A water bath keeps sliced meat warm. Its heater sits in a drawer underneath, and a thermostat's bulb must feel the bath, not the heater. This part holds the bulb against the bath.

- Bulb: 6 mm across, 55 mm long, lying along the drawer's travel.
- The bath's flat underside is 33 mm above the drawer's floor, and may vary by a millimetre or two.
- The drawer slides in and out sideways under the bath, with the bulb in place.
- A hot heating rod, 8 mm across, runs parallel to the bulb. Its axis lies 12.5 mm to the side of the bulb's and 11.5 mm lower.
- The drawer's floor is 1 mm stainless sheet.
- The bulb must go in and out without damage when a thermostat is replaced.

Make 300 a year.

Good contact with a surface that varies calls for a spring, so I make holder and spring in one: 0.8 mm stainless sheet, laser cut and bent.

A 20 mm foot is welded to the drawer's floor. From it a ramp 64 mm long climbs at 31 degrees to a flat of 70 by 18 mm that lies under the bath.

The leaf needs preload. With both its bends at 30 degrees, the flat would stand just 33 mm above the drawer's floor when free, and a bath that sits 2 mm higher would be out of its reach. So the bend at the foot is 31 degrees and the one between ramp and flat 28. Unpressed, the flat then rises 3 degrees toward its far end. It stands 1 mm higher at the ramp, 2.8 mm in the middle and 4.6 mm at the far end.

The curl makes the flat stiff, so nearly all the bending is in the ramp, and the flat lies quite level only under a bath that sits just under 1 mm low. At 33 mm its end at the ramp hangs 0.4 mm off. Under a bath 2 mm high only the far end touches, and the end at the ramp hangs about 2 mm off; under one 2 mm low it is the other way round. Whether the thermostat still keeps the bath warm enough there, a trial with the bath at both heights must show.

The low bath also strains the leaf most. It presses the top of the ramp down by 3 mm, at some 65 MPa for each millimetre. That makes about 195 MPa; soft stainless yields at about 210.

The side toward the heating rod is curled round into a channel 6.2 mm high, which shades the 6 mm bulb from the rod. The bulb goes in from the open side.

A channel of 5.5 mm, to grip the bulb by its spring, would be too tight. To open by 0.5 mm, so short a curl would have to bear some 1200 MPa. It would yield instead, and squeeze the bulb with about 10 N on each millimetre of its length, which can crush a thin-walled bulb. So the channel is closed over a bar of 6.2 mm, and has two tabs 5 mm wide, cut 5 mm deep into its lower edge. Left loose, the bulb would lie on the hot shade, 0.2 mm off the flat. So once it is in, the tabs under it are bent up until they hold it against the flat, at about 10 degrees. That also narrows the way out to 5.3 mm, which keeps the bulb in. They are bent down again to change it.

The long ramp leads the leaf under the bath when the drawer goes in. A short 8 mm lip at the other end, bent down 30 degrees, does so on the way out.

The model, in CadQuery:

```python
"""Sensor leaf. It springs against the bath's floor. Its curled side holds the thermostat's bulb, and shades it from the heating rod.
Drawn unpressed, where it sits in the machine: x runs along the drawer's travel, the drawer's floor is at z = 31, and the bath's underside at z = 64."""

import math
import cadquery as cq

TRAY_T = 1.0
ARM_T = 2.0
HEATER_BOX_Z = (28, 64)
BATH_Z = (HEATER_BOX_Z[1], 170)
LEAF_T = 0.8
LEAF_X = (10, 80)
LEAF_Y = (-140, -122)
LEAF_RAMP = 30  # sets the ramp's length, and bends the lip
LEAF_BENDS = (31, 28)  # at the foot and at the flat; they give the preload
BULB_D = 6
BULB_PLAY = 0.2
SHADE_W = 8
TAB = 5  # width and length of the tabs that are bent up under the bulb once it is in
TAB_X = (15, 55)  # from the flat's end at the ramp
SLIT_W = 0.5
GAP = 0.3  # between neighbouring flanges


def setback(angle):
    return 2 * LEAF_T * math.tan(math.radians(angle) / 2)


def bent_sheet(plane, points, t):
    """The closed profile of a bent sheet, from the sharp corners of its right-hand face. The bends' inner radius is t."""
    spots = [cq.Vector(*p) for p in points]
    ways = [(b - a).normalized() for a, b in zip(spots, spots[1:])]
    normals = [cq.Vector(-w.y, w.x) for w in ways]
    right, left = [], []
    for spot, n1, n2 in zip(spots[1:], normals, normals[1:]):
        r = 2 * t if n1.cross(n2).z > 0 else -t
        centre = spot + (n1 + n2) * (r / (1 + n1.dot(n2)))
        spokes = (n1, (n1 + n2).normalized(), n2)
        right.append([centre - n * r for n in spokes])
        left.append([centre - n * (r - t) for n in spokes])

    first, last = spots[0] + normals[0] * t, spots[-1] + normals[-1] * t
    profile = plane.moveTo(spots[0].x, spots[0].y)
    for a, middle, b in right:
        profile = profile.lineTo(a.x, a.y).threePointArc(middle, b)
    profile = profile.lineTo(spots[-1].x, spots[-1].y).lineTo(last.x, last.y)
    for a, middle, b in reversed(left):
        profile = profile.lineTo(b.x, b.y).threePointArc(middle, a)
    return profile.lineTo(first.x, first.y).close()


DRAWER_Z = HEATER_BOX_Z[0] + ARM_T
DRAWER_FLOOR = DRAWER_Z + TRAY_T

ramp = (BATH_Z[0] - DRAWER_FLOOR - LEAF_T) / math.sin(math.radians(LEAF_RAMP))
foot_bend, flat_bend = LEAF_BENDS
rise, tilt = ramp * math.sin(math.radians(foot_bend)), math.radians(foot_bend - flat_bend)
leaf = cq.Plane(
    origin=(LEAF_X[0], 0, DRAWER_FLOOR + LEAF_T + rise),
    xDir=(math.cos(tilt), 0, math.sin(tilt)),
    normal=(math.sin(tilt), 0, -math.cos(tilt)),
)
edge = -LEAF_Y[0] - SHADE_W  # the shade's lower edge

# The leaf is drawn in its flat's own frame: y is the machine's -y, and z points down
length = LEAF_X[1] - LEAF_X[0]
near, far = -LEAF_Y[1], -LEAF_Y[0]
flat_x = (setback(flat_bend), length - setback(LEAF_RAMP))
flat_end = far - setback(90)

flat = (
    cq.Workplane("XY", origin=(flat_x[0], near, 0))
    .box(flat_x[1] - flat_x[0], flat_end - near, LEAF_T, centered=False)
)

# Foot, ramp, flat and lip
slope, lip = math.radians(flat_bend), math.radians(LEAF_RAMP)
knee = (-ramp * math.cos(slope), ramp * math.sin(slope))
strip = bent_sheet(
    cq.Workplane("XZ", origin=(0, near, 0)),
    [
        (knee[0] - 20 * math.cos(tilt), knee[1] - 20 * math.sin(tilt)),
        knee,
        (0, 0),
        (length, 0),
        (length + 8 * math.cos(lip), 8 * math.sin(lip)),
    ],
    LEAF_T,
).extrude(-(flat_end - GAP - near))

# Curled side around the bulb
depth = BULB_D + BULB_PLAY + 2 * LEAF_T
curl = bent_sheet(
    cq.Workplane("YZ", origin=(flat_x[0] + GAP, 0, 0)),
    [(near, 0), (far, 0), (far, depth), (edge, depth)],
    LEAF_T,
).extrude(flat_x[1] - flat_x[0] - 2 * GAP)

slits = (
    cq.Workplane("XY", origin=(0, 0, BULB_D))
    .pushPoints([(x + side * (TAB + SLIT_W) / 2, edge + (TAB - 1) / 2) for x in TAB_X for side in (-1, 1)])
    .rect(SLIT_W, TAB + 1)
    .extrude(3)
)

part = flat.union(strip).union(curl).cut(slits)

result = cq.Workplane(obj=part.val().moved(cq.Location(leaf)))
```
